- Covers the electronics of a round vacuum gauge; 3,000 a year, indoors.
- Datum: centre of the body's top plane, depths downward, +Y to the front.
- Stands on a tubular housing, 82 mm outside, 78 bore. Seen from the side, its edge is an arc of radius 115, level at the back, 5.9 deep there and 40.3 at the front. A groove 79.6 across lies 26.4 to 30.4 deep in the bore.
- Connector at Y 2.5: shell 26.9 × 9.2 passes through; flange 39.2 × 12.5 lies 2.2 deep; 4 mm bushes at X ±16.65.
- Jack, 6 mm, at (-27.4, 9.4). Buttons under (0, 29) and (-10.4, 27.1), pressed with a 1.1 mm pin.
- Light guides 1.8 wide at 30, 43 and 62°, radius 34 to 37.4, 0.6 to 5.6 deep; their tails run in under the roof to radius 28.5, 2.4 to 5.6 deep.
- Circuit board, 68 across, 12.6 deep.
- Must stay on when handled and leave the connector unloaded.

The slanted edge, many openings and 3,000 a year point to a moulding, and PC is tough enough for snap arms. Walls are about 2.2 mm at the front and 3.7 round the back, with 0.6° of draft; the thick back sets the cooling time and may show sink. A 3 mm rim continues the housing's outside, then the crown steps in.

A lip enters the bore 2.5 mm deep round the back and sides. At each side it runs on as an arm, 9 mm wide at its root and 8 at its tip, with a barb 79.3 mm across that drops into the groove. Entering the 78 bore bends each arm by 0.65 mm. With about 10.6 mm free length and 1.3 mm thickness, strain is 1.5 × 1.3 × 0.65 / 10.6² = 1.1%, which PC bears. The barbs need slides in the mould.

The roof is relieved by 0.4 mm over the connector's flange, and the bush holes are 4.6 mm, so the hood touches neither. Two bosses with 1.3 mm holes guide the pin to the buttons. The light slots are 2 mm wide and open at the top and edge.

The part in build123d (millimetres):

```python
"""Hood. Origin in the top face."""

from math import cos, radians, sin, tan
from build123d import *

BODY_D = 82
BODY_H = 110.4
CATCH_Z = 84
ARM_W, BARB_D, BARB_H, BARB_PLAY = 10, 79.3, 3.5, 0.15
SEAM_R, SEAM_Z = 115, 104.5  # the seam is an arc that is level at the back and falls to the front
CROWN_R, CROWN_WALL, CROWN_FLARE, HOOD_H, HOOD_DRAFT, HOOD_SHIFT = 37.4, 2.2, 7, 42, 0.6, 0.18
LEDGE, LIP_D, LIP_BORE, LIP_H, LIP_END = 3, 77.7, 74.4, 2.5, 25  # lip
PANEL_R, PANEL_H, ROOF, ROOF_R, EAR_SPAN, EAR_W, EAR_Y = 33.5, 0.6, 2.2, 0.6, 72, 5, 4
LIGHT_ANGLES = (30, 43, 62)
PIPE_R = 34
PIPE_W = 2
PIPE_H = 5
BUTTON_ANGLES, JACK_ANGLE, CONTROL_R, PINHOLE, JACK_HOLE = (90, 111), 161, 29, 1.3, 7
DSUB_Y = 2.5
DSUB_POSTS = 33.3
FLANGE_L = 39.2
FLANGE_W = 12.5
FLANGE_PLAY = 0.4
BUSH_HOLE = 4.6
UP = (Align.CENTER, Align.CENTER, Align.MIN)
DOWN = (Align.CENTER, Align.CENTER, Align.MAX)


def polar(r, angle):
    return r * cos(radians(angle)), r * sin(radians(angle))


def lean(height, angle):
    return height * tan(radians(angle))


BUTTONS = [polar(CONTROL_R, a) for a in BUTTON_ANGLES]
JACK_AT = polar(CONTROL_R, JACK_ANGLE)
LOCKS = [(-DSUB_POSTS / 2, DSUB_Y), (DSUB_POSTS / 2, DSUB_Y)]


def section(*corners):
    """Half section of a round piece, from (diameter, z) corners."""
    return Face(Wire.make_polygon([(d / 2, 0, z) for d, z in corners]))


def holes(places, d, z0=-150, z1=150):
    """Holes along Z in the piece that is being built; through unless heights are given."""
    with Locations(*[(x, y, z0) for x, y in places]):
        Cylinder(d / 2, z1 - z0, align=UP, mode=Mode.SUBTRACT)


def under_seam(crest):
    """All that lies under a seam whose crest is at this height."""
    return Solid.make_cylinder(SEAM_R, 2 * BODY_D, Plane((-BODY_D, -BODY_D / 2, crest - SEAM_R), (0, 0, -1), (1, 0, 0)))


def crown_plan(r):
    """Round at the front and flaring to the back; r holds at the top of the hood, the plan lies at its foot."""
    r += lean(HOOD_H, HOOD_DRAFT)
    x, y = polar(r, CROWN_FLARE)
    wide = x + lean(BODY_D, CROWN_FLARE)
    with BuildSketch(Plane.XY.offset(-HOOD_H)) as plan:
        with BuildLine():
            ThreePointArc((x, y), (0, r), (-x, y))
            Polyline((-x, y), (-wide, y - BODY_D), (wide, y - BODY_D), (x, y))
        make_face()
    return plan.sketch


def lip_cone():
    return Solid.make_cone(LIP_D / 2 - lean(HOOD_H, HOOD_DRAFT), LIP_D / 2, HOOD_H, Plane.XY.offset(-HOOD_H))


def lip_room():
    with BuildPart() as room:
        revolve(section((0, -HOOD_H), (LIP_BORE + 2 * lean(HOOD_H - ROOF, HOOD_DRAFT), -HOOD_H), (LIP_BORE, -ROOF), (0, -ROOF)))
        fillet(room.edges().sort_by(Axis.Z)[-1], ROOF_R)
    return room.part


def hood_room():
    with BuildPart() as room:
        extrude(crown_plan(CROWN_R - CROWN_WALL), HOOD_H - ROOF, dir=(0, 0, 1), taper=HOOD_DRAFT)
        fillet(room.edges().group_by(Axis.Z)[-1], ROOF_R)
        add(lip_room(), mode=Mode.INTERSECT)
        with BuildSketch(Plane((0, DSUB_Y, -ROOF))):
            RectangleRounded(FLANGE_L + 2 * FLANGE_PLAY, FLANGE_W + 2 * FLANGE_PLAY, 1)
        extrude(amount=FLANGE_PLAY)
    return room.part


def dsub_outline(grow):
    """The inside of a DA-15 plug's shell, grown all round."""
    with BuildSketch() as outline:
        Trapezoid(26.1, 8.36, 80, rotation=180)
        fillet(outline.vertices(), 2.2)
        if grow:
            offset(amount=grow)
    return outline.sketch


seam, drafted = SEAM_Z - BODY_H, lean(HOOD_H, HOOD_DRAFT)
catch = CATCH_Z - BARB_PLAY - BODY_H
tip = catch - BARB_H
with BuildPart() as arms:  # at each side the lip runs on as a snap arm
    with BuildSketch(Plane.YZ):
        Trapezoid(ARM_W, -tip, 88, rotation=180, align=(Align.CENTER, Align.MIN))
    extrude(amount=BODY_D, both=True)
with BuildPart() as lip:
    revolve(section((LIP_BORE, tip), (LIP_D - 1, tip), (BARB_D, catch - 0.5), (BARB_D, catch), (LIP_BORE, catch)))
    add(arms.part, mode=Mode.INTERSECT)
    add(lip_cone())
    add(under_seam(seam), mode=Mode.INTERSECT)
    add([lip_room(), under_seam(seam - LIP_H) - arms.part], mode=Mode.SUBTRACT)
    split(bisect_by=Plane.XZ.offset(-LIP_END))
with BuildPart() as hood:
    extrude(crown_plan(CROWN_R), HOOD_H - PANEL_H, dir=(0, 0, 1), taper=HOOD_DRAFT)
    with BuildSketch():  # raised panel with an ear at each side
        Circle(PANEL_R)
        Rectangle(2 * PANEL_R, BODY_D, align=(Align.CENTER, Align.MAX))
        with Locations((0, EAR_Y)):
            RectangleRounded(EAR_SPAN, EAR_W, 1)
    extrude(amount=-PANEL_H)
    add(under_seam(seam + LEDGE))
    with Locations((0, -HOOD_SHIFT)):  # set back, so that its drafted wall meets the sleeve all along the seam
        Cone(BODY_D / 2 + HOOD_SHIFT, BODY_D / 2 + HOOD_SHIFT - drafted, HOOD_H, align=DOWN, mode=Mode.INTERSECT)
    add([under_seam(seam), hood_room()], mode=Mode.SUBTRACT)
    add(lip.part)
    with Locations(*[(x, y, -ROOF) for x, y in BUTTONS]):  # pin guides
        Cone(1.7, 1.9, 2.6, align=DOWN)
    holes(BUTTONS, PINHOLE)
    holes([JACK_AT], JACK_HOLE)
    holes(LOCKS, BUSH_HOLE)
    with BuildSketch(Plane((0, DSUB_Y, 0))):
        add(dsub_outline(0.7))
    extrude(amount=-ROOF, mode=Mode.SUBTRACT)
    with BuildSketch(Plane.XY.offset(-PANEL_H - PIPE_H)):  # slots for the lights
        with Locations(*[Rot(0, 0, a) * Pos(PIPE_R, 0) for a in LIGHT_ANGLES]):
            Rectangle(PIPE_H, PIPE_W, align=(Align.MIN, Align.CENTER))
    extrude(amount=PIPE_H, taper=-1, mode=Mode.SUBTRACT)

result = hood.part
```
